Second bearing plate of a switch's spring drive, carried on pillars. Places are (mm forward of the mounting face, height).

- Bushes, 23 mm outside: camshaft (68.9, 366.8), load about 3 kN while the spring is charged; rocker shaft (130, 435). Bush, 14 mm outside: trip shaft (122, 270).
- M8 pillar fixings: (136, 461), (136, 187), (20, 187), (43.3, 302.4), (20, 461).
- Pawl's M8 shoulder screw: (89.3, 435.4). The pawl holds up to 71 N·m at 58 mm, which is 1.2 kN. Its spring hangs on a 6 mm pin at (37, 454.6).
- Button rod, 6 mm: (124, 244). Its 8 mm shoulder must stop here.
- M6 spring post: (141, 405). M4 cable clip screw: (61, 174).
- The cubicle's wall is at 0.
- Dusty room; the trip must still work after a year at rest.
- 2,000 a year.

Three shafts, a pawl and a push rod all have to keep their distances from one another, so one flat plate carries them. It is laser-cut from 5 mm S235 and zinc plated; nothing on it needs a fold.

The bush seats are reamed to 23 and 14 mm. The camshaft's seat carries 3,000 / (23 × 5) = 26 MPa, which mild steel takes easily.

The pawl's screw goes into a tapped M8 hole. It carries its 1.2 kN sideways, and a nut behind the plate locks it. The pawl's spring pin is pressed into a 6 mm hole.

The button's rod runs in a 6.3 mm hole. That guides the 6 mm rod and is too small for its 8 mm shoulder, so the plate is also the button's end stop.

Pillar holes are 8.2 mm, to align the plate on M8 threads. The rectangle measures 139 × 331 mm. Its front edge, at 148 mm, leaves 3.7 mm of metal beyond the spring post's hole.

The part in build123d (millimetres):

```python
"""Outer plate. x = 0 is the mounting face and forward is -x; y is the height."""

from math import acos, atan2, cos, degrees, dist, radians, sin
from build123d import *

O = (0, 0)
CUT = Mode.SUBTRACT
PLAY = 0.3
CLEAR = {4: 4.5, 5: 5.5, 6: 6.6, 8: 9, 10: 11, 12: 13.5}
SMALL_BUSH = (12, 14, 7, 20)
BUSH = (20, 23, 11.5, 30)
PLATE = 5
MAIN = (-104, 494)
ROCKER = (-130, 435)
PORT = (-60, 350)
TRIP = (-122, 270)
BUTTON = (-124, 244)
SWING = 54
CRANK_R, CRANK_ANGLE, ROCKER_R, ROCKER_ANGLE = 50, 70, 85, 28
ECCENTRIC = 19
ECCENTRIC_ANGLE = 118
RATCHET_R = (57, 60)
PAWL_ANGLE = 80
PAWL_TIP = (32, -7)
PAWL_TAIL = (-3, 19)
CATCH_SPAN = 52
CAGE_X, CAGE_Z, PILLARS, REAR_PILLAR = (-146, -9), 160, ((-136, 461), (-136, 187), (-20, 187)), (-20, 461)
POST = (-141, 405)
LATCH_ANGLE = 168
BUFFER_D = 25
SQUEEZE = 0.5
TERMINALS_X = -50
P_CLIP_REACH = 11
SUPPLY_CLIP = (TERMINALS_X - P_CLIP_REACH, 174)


def polar(at, r, angle):
    return at[0] + r * cos(radians(angle)), at[1] + r * sin(radians(angle))


def bearing(a, b):
    return degrees(atan2(b[1] - a[1], b[0] - a[0]))


def swung(point, angle, about=O):
    return polar(about, dist(about, point), bearing(about, point) + angle)


def seen(point, origin):
    return point[0] - origin[0], point[1] - origin[1]


def apex(a, from_a, b, from_b, side):
    """The point at these distances from a and b, left (1) or right (-1) of the line between them."""
    span = dist(a, b)
    return polar(a, from_a, bearing(a, b) + side * degrees(acos((from_a**2 + span**2 - from_b**2) / (2 * from_a * span))))


def rocker_turn(main):
    return ROCKER_ANGLE - bearing(ROCKER, apex(ROCKER, ROCKER_R, swung(CRANK_PIN, -main, MAIN), LINK, -1))


CRANK_PIN, ROCKER_PIN = polar(MAIN, CRANK_R, CRANK_ANGLE), polar(ROCKER, ROCKER_R, ROCKER_ANGLE)
LINK = dist(CRANK_PIN, ROCKER_PIN)
LATCHED = rocker_turn(SWING)
CAMSHAFT = polar(PORT, ECCENTRIC, ECCENTRIC_ANGLE)
PAWL = polar(polar(CAMSHAFT, RATCHET_R[0] - PAWL_TIP[1], PAWL_ANGLE), PAWL_TIP[0], PAWL_ANGLE + 90)
PAWL_EYE = polar(PAWL, dist(O, PAWL_TAIL), bearing(O, PAWL_TAIL) + PAWL_ANGLE - 90)
PAWL_POST = polar(PAWL_EYE, CATCH_SPAN, 0)
LATCH = [swung(seen(polar(polar(TRIP, 6, LATCH_ANGLE), along, LATCH_ANGLE + 90), ROCKER), LATCHED) for along in (0.45, -3)]
TAIL_ANGLE = bearing(O, LATCH[1])
BUFFER = polar(polar(ROCKER, 158, TAIL_ANGLE), BUFFER_D / 2 - SQUEEZE, TAIL_ANGLE + 90)
PILLAR_HOLE = 8.2


def outline(*corners, mode=Mode.ADD):
    """Draws a polygon in the open sketch; a corner's third number is its radius."""
    with BuildSketch() as shape:
        turning = sum(a[0] * b[1] - a[1] * b[0] for a, b in zip(corners, corners[1:] + corners[:1]))
        Polygon(*[c[:2] for c in corners][:: 1 if turning > 0 else -1], align=None)
        for x, y, radius in (c for c in corners if len(c) == 3):
            fillet(shape.vertices().sort_by_distance((x, y, 0))[0], radius)
    add(shape.sketch, mode=mode)


def oblong(x0, x1, y0, y1, *radius, mode=Mode.ADD):
    outline(*[(x, y, *radius) for x, y in ((x0, y0), (x1, y0), (x1, y1), (x0, y1))], mode=mode)


def holes(d, *places):
    for place in places:
        with Locations(place):
            Circle(d / 2, mode=CUT)


with BuildPart() as plate:
    with BuildSketch():
        oblong(CAGE_X[0] - 2, CAGE_X[1], CAGE_Z, 491, 3)
        holes(PILLAR_HOLE, *PILLARS, BUFFER, REAR_PILLAR)
        holes(8, PAWL)
        holes(6, PAWL_POST)
        holes(BUSH[1], ROCKER, CAMSHAFT)
        holes(SMALL_BUSH[1], TRIP)
        holes(6 + PLAY, BUTTON)
        holes(CLEAR[6], POST)
        holes(4, SUPPLY_CLIP)
    extrude(amount=PLATE)

result = plate.part
```
